- Carries a battery module's full current between the last cell's terminal and the negative output post.
- Datum: centre of the terminal's top face, x towards the post, z up.
- Terminal: flat aluminium, up to 1.5 mm out of place. Laser-welded from above, after bolting; a camera must find it through the part.
- Post: face at z = -15 mm, two M5 bolts at x = 40.5, y = ±7, 4 Nm, 11 mm washers.
- A voltage tab is welded on top, over x = -8 to -1, y = -19 to -12.5.
- Press-jig pin: 2.5 mm hole at (6.5, -14.5).
- Two films grip the rim up to x = 17; the lower opens 20 mm (x) by 23 mm round the terminal.
- Room: sensing circuit at y = -19.7, next bar at x = -20.
- 100 A continuous, losing at most 0.3 W at 20 °C; 250 A for 10 s; 3 kA for 20 ms.
- Condensation occurs.
- 50,000 a year.

The bolts decide the temper. At 4 Nm an M5 pulls about 4 / (0.2 x 0.005) = 4,000 N, and over the 71 mm² under its washer that is 56 MPa. Annealed aluminium would creep away; half-hard 1050 holds, and still welds to the aluminium terminal.

Two 11 mm washers at 14 mm pitch span 25 mm, so the lug is 27 mm wide. At 2 mm thick it has 54 mm². The path from terminal to bolts is 52 mm, so 0.0283 x 52 / 54 = 0.027 mΩ, or 0.27 W at 100 A. Stock of 1.5 mm would lose 0.36 W.

The weld end widens to y = -19 to carry the voltage tab. Its heel at x = -14 gives the lower film a 4 mm lap. A 4 mm hole shows the terminal.

A progressive die suits 50,000 a year. The 15 mm step has 3 mm inner radii and starts at x = 18.5, beyond the films. Only the lug is nickel-plated, against oxide in the bolted joint; the weld land stays bare.

The part in CadQuery (millimetres):

```python
"""Minus bar."""

import cadquery as cq

NEAR = -1
END_BAR_T = 2
BAR_BACK = 14
BAR_FRONT = 19
BAR_R = 2
SIGHT_D, JIG_D = 4, 2.5
END_JIG = (6.5, 14.5)
OUTPUT_HEEL, OUTPUT_SHOULDER, OUTPUT_KNEE, OUTPUT_TIP = -14, 10.5, 22.5, 48  # from the terminal
LUG_W, LUG_R, LUG_BEND_R, SHOULDER_R = 27, 4, 3, 3
LUG_DROP = 15  # down to the module's output post
BOLT_D, BOLT_PITCH, BOLT_EDGE = 5.5, 14, 7.5  # ISO 273 medium holes; M5 bolts at 4 Nm on conical washers
BAR_W = BAR_BACK + BAR_FRONT

# the bent strip, seen from the side
knee_in, knee_out = OUTPUT_KNEE - END_BAR_T / 2, OUTPUT_KNEE + END_BAR_T / 2
low = -LUG_DROP
profile = [
    (OUTPUT_HEEL, 0),
    (knee_in, 0),
    (knee_in, low),
    (OUTPUT_TIP, low),
    (OUTPUT_TIP, low + END_BAR_T),
    (knee_out, low + END_BAR_T),
    (knee_out, END_BAR_T),
    (OUTPUT_HEEL, END_BAR_T),
]
bends = [
    (knee_in, 0, LUG_BEND_R),
    (knee_out, END_BAR_T, LUG_BEND_R + END_BAR_T),
    (knee_out, low + END_BAR_T, LUG_BEND_R),
    (knee_in, low, LUG_BEND_R + END_BAR_T),
]
strip = cq.Workplane("XZ", origin=(0, BAR_W, 0)).polyline(profile).close().extrude(2 * BAR_W)
for x, z, r in bends:
    strip = strip.edges(cq.selectors.NearestToPointSelector((x, 0, z))).fillet(r)

# the outline from above, as corners (x, y, radius)
plan = [
    (OUTPUT_HEEL, -NEAR * LUG_W / 2, BAR_R),
    (OUTPUT_TIP, -NEAR * LUG_W / 2, LUG_R),
    (OUTPUT_TIP, NEAR * LUG_W / 2, LUG_R),
    (OUTPUT_SHOULDER, NEAR * LUG_W / 2, SHOULDER_R),
    (OUTPUT_SHOULDER, NEAR * BAR_FRONT, BAR_R),
    (OUTPUT_HEEL, NEAR * BAR_FRONT, BAR_R),
]
outline = (
    cq.Workplane("XY", origin=(0, 0, -2 * LUG_DROP))
    .polyline([(x, y) for x, y, _ in plan])
    .close()
    .extrude(4 * LUG_DROP)
)
for x, y, r in plan:
    outline = outline.edges(cq.selectors.NearestToPointSelector((x, y, 0))).fillet(r)

bar = strip.intersect(outline)

holes = [(0, 0, SIGHT_D), (END_JIG[0], NEAR * END_JIG[1], JIG_D)]
holes += [(OUTPUT_TIP - BOLT_EDGE, s * BOLT_PITCH / 2, BOLT_D) for s in (-1, 1)]
for x, y, d in holes:
    bar = bar.cut(
        cq.Workplane("XY", origin=(0, 0, -2 * LUG_DROP))
        .center(x, y)
        .circle(d / 2)
        .extrude(4 * LUG_DROP)
    )

result = bar
```
